A miniature sideboard needs 3,000 left doors a year, and as many mirrored. Datum is the hinge axis at the cupboard's floor, x toward the free edge. A fixed 0.8 mm pin rises 3 mm from the floor, the last 0.2 mm a tapered lead-in. The ceiling, at z = 48, has a 0.9 mm hole 3.5 deep for a second such pin, 6.5 mm long, fixed in the door. The cupboard's side and shelf begin 2.5 mm behind the axis. The other door mirrors this one about x = 31.5. A knob's stem, 1.9 mm across and 2 long, sits at x = 28, z = 24. The door must stay where it is left, yet move at under 0.16 N on the knob, and survive 10 N there. Humidity runs from 35 to 60 %, about 4 points of wood moisture. Period panelling is expected.

Staying put without a catch calls for friction at the pin. The lower hole is 0.9 mm for its first 1 mm, then 0.7, so the wood grips 1.8 mm of the 0.8 mm pin and drags with about 0.09 N at the knob. Wear will ease that.

The door is a 4 mm cherry slab, grain upright, routed. Its hinge edge is rounded to 2 mm about the axis; a square one would swing 2.8 mm and hit the side. It stands on a 0.5 mm heel round the pin, and is 47 mm high above that, so 0.5 mm stays free at the top. The upper pin's hole is 0.85 mm, 3 deep, and blind.

It reaches 30.9 mm from the axis, 0.6 short of the middle, because it can grow by 30.9 x 0.0025 x 4 = 0.3 mm. Two round-headed grooves, 0.8 mm deep, suggest panels without the pieces of a frame.

The model, in FreeCAD:

```python
"""Left door. Hinge axis on z, face toward -y; z = 0 is the lower edge beyond the heel, 0.5 mm above the cupboard's floor."""

import math

import FreeCAD as App
import Part
from FreeCAD import Vector

EASE = 0.4  # chamfer on the door's ends
CLEAR_H = 48  # from the cupboard's floor to its ceiling
SAW_PLAY = 0.4  # room for the scatter of sawn lengths
DOOR_T, DOOR_EDGE_R, DOOR_CORNER = 4, 1, 2
DOOR_GAP = 0.5  # above and below
MEET_GAP = 1.2  # between the shut doors, enough for a damp season's swelling
HEEL_RAMP = 1.5  # a door stands on a heel round its lower pin, as high as the gap
HINGE_X = 31.5
ARCH_W, ARCH_H, ARCH_CORNER = 8, 30, 1.2  # centre line of a panel's groove
ARCH_X, ARCH_PITCH = 15, 11.5  # middle of the pair, from the hinge
GROOVE_D, GROOVE_DEPTH = 2, 0.8
PIN_IN_DOOR = 3
PIN_SEAT = 0.85  # blind hole, to whose floor the upper pin is glued
PIN_RUN, RUN_L = 0.9, 1  # running fit in the first length of the heel's hole
PIN_DRAG = 0.7  # beyond that, the wood drags on the pin's end with about 0.1 N at the knob and keeps the door set
KNOB_X = 28  # from the hinge
STEM_HOLE, STEM_L = 2, 2
END_PLAY = 0.2  # beyond the knob's stem
DOOR_H, DOOR_REACH = CLEAR_H - 2 * DOOR_GAP, HINGE_X - MEET_GAP / 2

X, Y, Z = Vector(1, 0, 0), Vector(0, 1, 0), Vector(0, 0, 1)
DIAG = math.sqrt(0.5)


def line(a, b):
    return Part.LineSegment(a, b).toShape()


def arc(a, b, c):
    return Part.Arc(a, b, c).toShape()


def arches():
    """Centre lines of the two round-headed grooves, on the face of the left door."""
    r, c = ARCH_W / 2, ARCH_CORNER
    bottom = (DOOR_H - ARCH_H) / 2
    spring = bottom + ARCH_H - r
    y = -(DOOR_T / 2 + GROOVE_D / 2 - GROOVE_DEPTH)
    m = c - c * DIAG  # from a corner's sides to the middle of its arc
    paths = []
    for x in (ARCH_X - ARCH_PITCH / 2, ARCH_X + ARCH_PITCH / 2):
        p1 = Vector(x - r + c, y, bottom)
        p2 = Vector(x + r - c, y, bottom)
        p3 = Vector(x + r, y, bottom + c)
        p4 = Vector(x + r, y, spring)
        p5 = Vector(x - r, y, spring)
        p6 = Vector(x - r, y, bottom + c)
        paths.append(Part.Wire([
            line(p1, p2),
            arc(p2, Vector(x + r - m, y, bottom + m), p3),
            line(p3, p4),
            arc(p4, Vector(x, y, spring + r), p5),
            line(p5, p6),
            arc(p6, Vector(x - r + m, y, bottom + m), p1),
        ]))
    return paths


def door_blank():
    """The left door from the front, with its heel under the hinge edge."""
    r = DOOR_T / 2
    left = -DOOR_T  # past the hinge edge, which the plan cuts round
    outline = [(left, -DOOR_GAP), (r, -DOOR_GAP), (r + HEEL_RAMP, 0), (DOOR_REACH, 0), (DOOR_REACH, DOOR_H), (left, DOOR_H)]
    points = [Vector(x, -r, z) for x, z in outline]
    blank = Part.Face(Part.makePolygon(points + points[:1])).extrude(Y * DOOR_T)
    corners = [e for e in blank.Edges if e.BoundBox.XMin > DOOR_REACH - 0.01 and e.BoundBox.ZLength < 0.01]
    return blank.makeFillet(DOOR_CORNER, corners)


t, e, z = DOOR_T / 2, DOOR_EDGE_R, -CLEAR_H
m = e - e * DIAG
p1 = Vector(0, -t, z)
p2 = Vector(DOOR_REACH - e, -t, z)
p3 = Vector(DOOR_REACH, -t + e, z)
p4 = Vector(DOOR_REACH, t - e, z)
p5 = Vector(DOOR_REACH - e, t, z)
p6 = Vector(0, t, z)
plan = Part.Face(Part.Wire([
    line(p1, p2),
    arc(p2, Vector(DOOR_REACH - m, -t + m, z), p3),
    line(p3, p4),
    arc(p4, Vector(DOOR_REACH - m, t - m, z), p5),
    line(p5, p6),
    arc(p6, Vector(-t, 0, z), p1),  # the hinge edge is rounded about the pins
])).extrude(Z * (2 * CLEAR_H))

blank = door_blank()
rims = [edge for edge in blank.Edges if edge.BoundBox.YLength < 0.01]
door = blank.makeChamfer(EASE, rims).common(plan)

for path in arches():
    start = path.Edges[0].Vertexes[0].Point
    profile = Part.Wire(Part.makeCircle(GROOVE_D / 2, start, X))
    door = door.cut(path.makePipeShell([profile], True, False))

heel = Vector(0, 0, -DOOR_GAP)
for hole in (
    Part.makeCylinder(STEM_HOLE / 2, STEM_L + END_PLAY, Vector(KNOB_X, -DOOR_T / 2, DOOR_H / 2), Y),
    Part.makeCylinder(PIN_SEAT / 2, PIN_IN_DOOR, Vector(0, 0, DOOR_H), -Z),
    Part.makeCylinder(PIN_DRAG / 2, PIN_IN_DOOR + SAW_PLAY, heel, Z),
    Part.makeCylinder(PIN_RUN / 2, RUN_L, heel, Z),
):
    door = door.cut(hole)

result = door.removeSplitter()
Part.show(result)
```
